- A smooth cover for the right-hand face of a walking robot's thigh; it hides three screw heads and takes light knocks.
- Datum: the hip axis on the thigh plate's flat outer face; y backward, z up, height measured out from the plate.
- Screw heads to hide, sunk in the plate, with counterbores up to 11 mm: (y, z) = (-12, -185), (22, -170) and (22, -250).
- M3 threads in the plate: (14, -135) and (26, -280).
- Round caps of 86 mm sit on the plate at z = 0 and z = -410.
- A groove 7 mm wide runs down the plate's outer face at y = 0, from hip to knee; the leg's 6 mm cable lies in it, flush with the face.
- Height: 25 mm at most, so that the thighs pass each other.
- Dry, dusty halls. 80 a year.

One long, slightly leaning oval takes in the three screw heads and both threads: 60 mm wide and 186 long. It ends well clear of both round caps.

It stands 20 mm high, under the 25 allowed. The side walls are 2.5 mm and the outer wall 5; the outer edge is rounded by 7 mm, so that nothing catches on it.

A 2 mm groove, 30 mm wide, runs down the outer face with a small raised ring near its lower end. The wall under the groove is still 3 mm.

Two 11 mm bosses stand on the plate at its threads, 5 mm or more from the cable's groove; the cover's rim only bridges it. The screw heads sit deep in them, on 4 mm of nylon, so M3 x 12 screws enter the plate by 8 mm.

I have it sintered in PA12 and painted, as 80 a year would not repay a mould.

The part in build123d (millimetres):

```python
"""Thigh cover right. x = 0 is the middle of the thigh: the plate's outer face lies at x = -56, and the cover stands out from it toward -x."""

import math
from build123d import *

WALL = 2.5  # printed covers
METRIC = {2: (0.4, 2.4, 3.8, 4.2, 1.5), 2.5: (0.45, 2.9, 4.5, 5, 2), 3: (0.5, 3.4, 5.5, 6, 2.5), 4: (0.7, 4.5, 7, 7.5, 3),
          5: (0.8, 5.5, 8.5, 9.5, 4), 6: (1, 6.6, 10, 11, 5), 8: (1.25, 9, 13, 14, 6)}


def seat(origin, out, toward):
    """A plane from its origin, its normal and its x direction."""
    return Plane(origin, x_dir=toward, z_dir=out)


def polar(r, angle, x=0, y=0):
    return x + r * math.cos(math.radians(angle)), y + r * math.sin(math.radians(angle))


X = Vector(1, 0, 0)
THIGH_X = (45, 56)  # faces of the side plates
THIGH_COVER = ((-4, -143), (14, -268), 30, 20)  # centres, radius, height
THIGH_COVER_SCREWS = [(14, -135), (26, -280)]


def outline(*corners):
    """A polygon through (x, y) or (x, y, corner radius)."""
    points, arcs = [Vector(c[0], c[1]) for c in corners], []
    for k, c in enumerate(corners):
        p, r = points[k], c[2] if len(c) > 2 else 0
        u, v = (points[k - 1] - p).normalized(), (points[(k + 1) % len(points)] - p).normalized()
        half = math.acos(max(-1, u.dot(v))) / 2
        arcs.append((p + u * (r / math.tan(half)), p + (u + v).normalized() * (r / math.sin(half) - r), p + v * (r / math.tan(half))) if r else (p, None, p))
    return closed(arcs)


def wrap(*circles):
    """The outline of a band laid counter-clockwise round circles (x, y, r); r = 0 is a corner."""
    normals, arcs = [], []
    for (x0, y0, r0), (x1, y1, r1) in zip(circles, circles[1:] + circles[:1]):
        normals.append(math.degrees(math.atan2(y1 - y0, x1 - x0) - math.acos((r0 - r1) / math.hypot(x1 - x0, y1 - y0))))
    for k, (x, y, r) in enumerate(circles):
        a, turn = normals[k - 1], (normals[k] - normals[k - 1]) % 360
        arcs.append([Vector(polar(r, a + turn * t, x, y)) if r or t != 0.5 else None for t in (0, 0.5, 1)])
    return closed(arcs)


def closed(arcs):
    edges = []
    for (a, middle, b), following in zip(arcs, arcs[1:] + arcs[:1]):
        if middle is not None:
            edges.append(Edge.make_three_point_arc(a, middle, b))
        if (following[0] - b).length > 1e-6:
            edges.append(Edge.make_line(b, following[0]))
    return Face(Wire(edges))


def disc(d, at=(0, 0)):
    return Face(Wire.make_circle(d / 2, Plane((*at, 0))))


def slot(a, b, width):
    return wrap((*a, width / 2), (*b, width / 2))


ADD = Mode.ADD
CUT = Mode.SUBTRACT
SIDE, FRONT, TOP = Plane.YZ, Plane.XZ, Plane.XY  # sketches in (y, z), (x, z), (x, y)


def pad(sketch, plane, a, b, mode=ADD):
    """Extrudes a sketch, or several, between two levels above the plane."""
    faces = sketch if isinstance(sketch, list) else [sketch]
    extrude([f.moved(plane.offset(min(a, b)).location) for f in faces], abs(b - a), dir=plane.z_dir, mode=mode)


def along_x(sketch, a, b, mode=ADD):
    pad(sketch, SIDE, a, b, mode)


def turn(profile, plane=TOP, at=((0, 0),), mode=ADD):
    """Revolves a profile of (diameter, z) or (diameter, z, corner radius) about the plane's normal, at each point."""
    half = outline(*[(p[0] / 2, *p[1:]) for p in profile]).moved(FRONT.location)
    with BuildPart() as feature:
        revolve(half, Axis.Z)
    add([feature.part.moved(plane.location * Pos(*p)) for p in at], mode=mode)


def facing(axis, level):
    """The plane at that level whose normal is the axis, and a function that brings a sketch's points onto it."""
    base = SIDE if axis.X else FRONT if axis.Y else TOP
    plane = seat(Vector(*map(abs, axis)) * level, axis, base.x_dir)
    return plane, lambda points: [(u, v * plane.y_dir.dot(base.y_dir)) for u, v in points]


def holes(axis, level, points, profile):
    """Holes into the face that looks along the axis; the profile is (diameter, depth) from the mouth in."""
    plane, onto = facing(axis, level)
    turn([(0, -profile[0][1]), *[(d, -depth) for d, depth in profile], (0, -profile[-1][1])], plane, onto(points), CUT)


def sunk(size, head, depth):
    """A clearance hole, counterbored for the head."""
    _, clear, _, wide, _ = METRIC[size]
    return [(wide, 0), (wide, head), (clear, head), (clear, depth)]


side = -1

top, bottom, r, high = THIGH_COVER
x = side * THIGH_X[1]
with BuildPart() as cover:
    along_x(slot(top, bottom, 2 * r), x, x + side * high)
    fillet(cover.faces().sort_by(Axis.X)[-(side > 0)].edges(), 7)
    along_x(slot(top, bottom, 2 * r - 2 * WALL), x, x + side * (high - 5), CUT)
    along_x(slot(top, bottom, r), x + side * (high - 2), x + side * high, CUT)
    along_x(disc(20, bottom) - disc(10, bottom), x + side * (high - 2), x + side * high)
    along_x([disc(11, p) for p in THIGH_COVER_SCREWS], x, x + side * (high - 4))
    holes(X * side, x + side * high, THIGH_COVER_SCREWS, sunk(3, high - 4, high))

result = cover.part
```
